The electronics on a field robot's deck sit under a cover whose long sides open for service. This part is one of those two sides; both are alike, so two are needed a year.

Heights are from the deck's underside, lengths from the robot's middle.
- Opening: from the deck's top at 3 to the lid's underside at 95.
- The lid runs from -262 to 257, and the closed side should end level with it.
- Two bought hinges, centred at -98 and 98, each with three M3 screws 26 mm apart, at height 17.
- A self-adhesive strap at the top edge holds it shut.
- Students must be able to see the wiring through it.
- Handled often, outdoors, in dust.

Seeing the wiring decides the material: clear acrylic. Polycarbonate is tougher, but it discolours under the laser, while cast acrylic comes off with clean edges and needs no more work.

The sheet is 4 mm thick. The panel is 519 mm long, level with both ends of the lid, and 91 mm high. That leaves 0.5 mm to the deck below and 0.5 mm to the lid above, so it swings without rubbing and still keeps out most of the dust. The corners are rounded by 2 mm, because hands meet them often.

Acrylic cracks from tight holes near an edge. The six hinge holes are therefore 3.4 mm for M3 screws, and their centres lie 13.5 mm above the lower edge. The strap needs no holes at all.

The part in OpenSCAD (millimetres):

```openscad
// Hood flap.

$fn = 96;

eps = 0.01;
clear_3 = 3.4;  // ISO 273
sheet = 3;
glazing = 4;
hood_ends = [-262, 257];
hood_height = 92;
hinge_x = 98;
hinge_length = 76;
hinge_up = 17;

module oblong(x0, x1, y0, y1, radius) {
    translate([x0 + radius, y0 + radius])
        offset(r = radius)
            square([x1 - x0 - 2 * radius, y1 - y0 - 2 * radius]);
}

// Holes that go in at the spots.
module hole(d, depth, spots) {
    for (p = spots)
        translate([p[0], p[1], -eps])
            cylinder(d = d, h = depth + 2 * eps);
}

function hinge_screws(length) = [for (k = [-1, 0, 1]) k * (length / 2 - 12)];

difference() {
    linear_extrude(glazing)
        oblong(hood_ends[0], hood_ends[1], sheet + 0.5, sheet + hood_height - 0.5, 2);
    hole(clear_3, glazing, [for (x = hinge_screws(hinge_length), e = [1, -1]) [e * hinge_x + x, hinge_up]]);
}
```
